Two gear clusters in a valve actuator each turn on a fixed axle, and this is the axle. Distances count from the rear face of the plate that carries it.

- Plate: aluminium, 8.5 mm thick, with a 6 mm bore. Nothing may project behind it.
- On the axle run a cluster 13 mm long, with a lined bush of 6 mm bore, and a loose spacer 6 mm long, also bored 6. Either may lie next to the plate.
- A circlip for a 6 mm shaft, 0.7 mm thick, keeps them on, with 0.4 mm of end float.
- The cover's ceiling is 31.1 mm away.
- Worst load, with the motor stalled: 600 N at 3.6 mm and 150 N at 10.7 mm in front of the plate, both the same way.
- Up to 200 rpm, greased.
- Quantity: 6,000 a year, two per actuator.

The axle stands out from the plate like a cantilever, so it bends most where its press fit ends, 0.5 mm inside the plate. The stalled motor gives 600 x 4.1 + 150 x 11.2 = 4,140 N·mm there. On a 5.96 mm diameter, with a modulus of 20.8 mm³, that is about 200 MPa. Quenched and tempered 42CrMo4 carries this easily.

One end is 6.03 mm, a press fit in the 6 mm bore, and needs no other fastening. This thicker part is 8 mm long and stops 0.5 mm inside the plate, so a spacer or bush that slides up to the plate cannot bind on it. The rest is 5.96 mm, for 0.04 mm of running play.

The circlip's groove starts at 27.9 mm: 8.5 + 13 + 6 + 0.4. It is 0.8 mm wide and Ø5.7 at its floor. The pin ends at 29.8 mm, which leaves 1.1 mm of steel outside the groove and 1.3 mm to the cover.

It is a plain round part, turned from bar in one piece, with both ends chamfered.

The part in build123d (millimetres):

```python
"""Gear pin."""

from collections import namedtuple
from build123d import *

Groove = namedtuple("Groove", "d at w")  # round a shaft: floor diameter, height of the lower flank, width
TOP = Plane.XY
CUT = Mode.SUBTRACT
RUN = 0.04  # running play in a bush
PLATE_T = 8.5
PIN_D, PIN_L, TIGHT = 6, 29.8, 0.03
PIN_CLIP = Groove(5.7, 27.9, 0.8)  # DIN 471


def turned(profile, mode=Mode.ADD):
    with BuildSketch(Plane.XZ) as section:
        Polygon(*profile, align=None)
    revolve(section.sketch, Axis.Z, mode=mode)


def shaft_profile(start, *steps):
    """The outline of steps (diameter, end); an outer corner has a 0.5 chamfer where its step is more than 0.5 high."""
    radii, points = [0, *[d / 2 for d, _ in steps], 0], []
    for k, (d, end) in enumerate(steps):
        r = d / 2
        points += [(r - 0.5, start), (r, start + 0.5)] if r > radii[k] + 0.5 else [(r, start)]
        points += [(r, end - 0.5), (r - 0.5, end)] if r > radii[k + 2] + 0.5 else [(r, end)]
        start = end
    return points


def shaft(profile):
    turned([(0, profile[0][1]), *profile, (0, profile[-1][1])])


def groove(diameters, start, length, side=TOP):
    with BuildSketch(side.offset(start)) as ring:
        Circle(diameters[1] / 2)
        Circle(diameters[0] / 2, mode=CUT)
    extrude(ring.sketch, length, mode=CUT)


def shaft_grooves(*grooves):
    for d, at, w in grooves:
        groove((d, 2 * d), at, w)


PIN_STEPS = [(PIN_D + TIGHT, PLATE_T - 0.5), (PIN_D - RUN, PIN_L)]

with BuildPart() as pin:
    shaft(shaft_profile(0, *PIN_STEPS))
    shaft_grooves(PIN_CLIP)

result = pin.part
```
